The head of a desk-top toy bear nods on the neck and comes off by hand. 150 are needed a year, with almost no money for tools.

- It hangs on two studs, one on each side of the neck. Datum: the midpoint between them.
- The head's inner faces lie 14.2 mm to each side of the datum. Each stud points outwards, 15° forwards and 6° up, with the ridge climbing 36.5° from nose to rear.
- Each side takes a spring socket with a 5.6 mm boss.
- The owner spreads the sides to fit it; each snap parts at 5 to 20 N.
- Room: 35 mm ahead of the datum, 25 mm above it, 50 mm across.
- It must read as a bear, with eyes and ears, and have no small pieces of its own to lose.
- Light, natural material, for dry rooms.

One sheet of 1.5 mm leather does the whole job. It springs open over the studs, and it can be cut flat and bent damp over a plain former, so no press mould is needed.

Each side turns down in two soft bends, 33° at the crown and 44° at the cheek, with inner radii of 7.5 and 7 mm. The bend lines spread apart towards the rear, so the head narrows to the muzzle and the cheeks meet the leaning studs squarely. The ridge is 33.5 mm long.

The face costs only cuts. Eyes are 2 mm holes. Each ear is a V-cut with legs of about 5 mm, bent 35° outwards along its uncut side, so it can't be lost as a separate piece would be. The slit is 1.3 mm wide at the tip and narrows to 0.5 mm at blunt ends. A 5.6 mm hole in each cheek takes the socket.

The part in FreeCAD (millimetres):

```python
"""Head. One sheet, bent over into a cone that narrows to the muzzle; the ears stand off it.

The origin is the nose, on the leather's inner face; x runs back along the ridge and z points out of it.
The midpoint between the studs lies at (23.5, 0, -12.3). On the bear, the whole head is tipped so that x climbs 36.5°.
"""

import math
import FreeCAD as App
import Part
from FreeCAD import Vector

THIN = 1.5  # neck and head
SOCKET_BOSS_D = 5.6
SOCKET_HOLE_D = SOCKET_BOSS_D
HEAD_L = 33.5
JAW, CHIN, JOWL, POLL = Vector(5.0, 15.0), Vector(14.5, 26.0), Vector(24.0, 33.0), Vector(HEAD_L, 20.0)
CHIN_R, JOWL_R, POLL_R = 30.0, 8.0, 12.0
CHEEK_SNAP = Vector(23.0, 21.5)
EYE, EYE_D = Vector(16.5, 12.5), 2.0
EAR_FRONT, EAR_TIP, EAR_REAR = Vector(21.0, 9.5), Vector(25.5, 7.5), Vector(29.0, 11.5)
EAR_SLIT, EAR_SLIT_END = 1.3, 0.5  # the V-cut narrows from its tip to two blunt ends
CROWN_BEND = (Vector(-2.0, 0.8), Vector(36.0, 1.5), -33.0, 7.5)
CHEEK_BEND = (Vector(-2.0, 6.5), Vector(36.0, 14.5), -44.0, 7.0)
EAR_BEND = (EAR_REAR, EAR_FRONT, 35.0, THIN)


def k_factor(radius):
    """Where the fibre that keeps its length lies in a bend, as a share of the thickness."""
    return 0.38 if radius <= THIN else 0.43 if radius <= 3 * THIN else 0.5


def allowance(bend):
    """The length of flat leather that a bend takes up."""
    angle, radius = bend[2:]
    return math.radians(abs(angle)) * (radius + k_factor(radius) * THIN)


def bend_frame(bend):
    """A frame in the flat: x along the line where a bend begins, y across the bend."""
    along = bend[1] - bend[0]
    return App.Placement(bend[0], App.Rotation(Vector(0, 0, 1), math.degrees(math.atan2(along.y, along.x))))


def folded(bend, share=1.0):
    """The move of the leather that lies that share of the way through a bend."""
    angle, radius = bend[2:]
    axis, frame = THIN + radius if angle > 0 else -radius, bend_frame(bend)
    turn = App.Placement(Vector(0, 0, axis), App.Rotation(Vector(1, 0, 0), angle * share))
    back = App.Placement(Vector(0, -allowance(bend) * share, -axis), App.Rotation())
    return frame * turn * back * frame.inverse()


CHEEK = folded(CROWN_BEND) * folded(CHEEK_BEND)


def placed(shape, placement):
    """A copy of the shape, moved by the placement."""
    return shape.transformed(placement.toMatrix())


def polygon(*points):
    """A flat face with these corners."""
    return Part.Face(Part.makePolygon([*points, points[0]]))


def corner_arc(before, corner, after, radius):
    """The arc that rounds a corner between its two neighbours."""
    a, b = (before - corner).normalize(), (after - corner).normalize()
    half = a.getAngle(b) / 2
    reach = radius / math.tan(half)
    middle = corner + (a + b).normalize() * (radius / math.sin(half) - radius)
    return Part.Arc(corner + a * reach, middle, corner + b * reach)


def head_blank():
    """Half the flat pattern of the head, without its holes: the sheet round the ear's opening, and the ear."""
    nose, nape = Vector(0, 0, 0), Vector(HEAD_L, 0, 0)
    poll = corner_arc(nape, POLL, JOWL, POLL_R)
    jowl = corner_arc(POLL, JOWL, CHIN, JOWL_R)
    chin = corner_arc(JOWL, CHIN, JAW, CHIN_R)
    outline = Part.makePolygon([chin.EndPoint, JAW, nose, nape, poll.StartPoint]).Edges + [
        poll.toShape(),
        Part.LineSegment(poll.EndPoint, jowl.StartPoint).toShape(),
        jowl.toShape(),
        Part.LineSegment(jowl.EndPoint, chin.StartPoint).toShape(),
        chin.toShape(),
    ]
    front, rear = (
        Vector(b.y - a.y, a.x - b.x, 0).normalize() * EAR_SLIT_END
        for a, b in ((EAR_FRONT, EAR_TIP), (EAR_TIP, EAR_REAR))
    )
    opening = polygon(EAR_FRONT, EAR_FRONT + front, EAR_TIP - Vector(0, EAR_SLIT, 0), EAR_REAR + rear, EAR_REAR)
    return Part.Face(Part.Wire(outline)).cut(opening), polygon(EAR_FRONT, EAR_TIP, EAR_REAR)


def bend_strip(bend):
    """The strip of the flat pattern that a bend takes up."""
    return placed(Part.makePlane((bend[1] - bend[0]).Length, allowance(bend)), bend_frame(bend))


def bent_strip(pattern, bend):
    """That strip as it lies in its bend: a loft through cuts along the bend."""
    frame, cuts = bend_frame(bend), []
    strip = placed(pattern, frame.inverse())
    for share in (k / 8 for k in range(9)):
        y = allowance(bend) * share
        line = Part.makeLine(Vector(-HEAD_L, y, 0), Vector(2 * HEAD_L, y, 0))
        span = [v.X for v in line.common(strip).Vertexes]
        low, high = min(span), max(span)
        corners = [Vector(low, y, 0), Vector(high, y, 0), Vector(high, y, THIN), Vector(low, y, THIN)]
        move = folded(bend, share) * frame
        corners = [move.multVec(corner) for corner in corners]
        cuts.append(Part.makePolygon(corners + corners[:1]))
    return Part.makeLoft(cuts, True, False, False, 8)


def hole(diameter, placement):
    """A cutter that goes right through the leather."""
    return placed(Part.makeCylinder(diameter / 2, 3 * THIN, Vector(0, 0, -1.5 * THIN)), placement)


sheet, ear = head_blank()
crown = folded(CROWN_BEND)
pieces = sheet.cut(bend_strip(CROWN_BEND)).cut(bend_strip(CHEEK_BEND)).Faces
ridge, temple, cheek = sorted(pieces, key=lambda face: face.CenterOfMass.y)
ear_flat = ear.cut(bend_strip(EAR_BEND)).Faces[0]
flats = [
    placed(face.extrude(Vector(0, 0, THIN)), move)
    for face, move in (
        (ridge, App.Placement()),
        (temple, crown),
        (cheek, CHEEK),
        (ear_flat, crown * folded(EAR_BEND)),
    )
]
bends = [
    bent_strip(sheet, CROWN_BEND),
    placed(bent_strip(sheet, CHEEK_BEND), crown),
    placed(bent_strip(ear, EAR_BEND), crown),
]
eye_share = bend_frame(CHEEK_BEND).inverse().multVec(EYE).y / allowance(CHEEK_BEND)

half = flats[0].multiFuse(flats[1:] + bends).removeSplitter()
half = half.cut(hole(EYE_D, crown * folded(CHEEK_BEND, eye_share) * App.Placement(EYE, App.Rotation())))
half = half.cut(hole(SOCKET_HOLE_D, CHEEK * App.Placement(CHEEK_SNAP, App.Rotation())))

result = half.fuse(half.mirror(Vector(0, 0, 0), Vector(0, 1, 0))).removeSplitter()
Part.show(result)
```
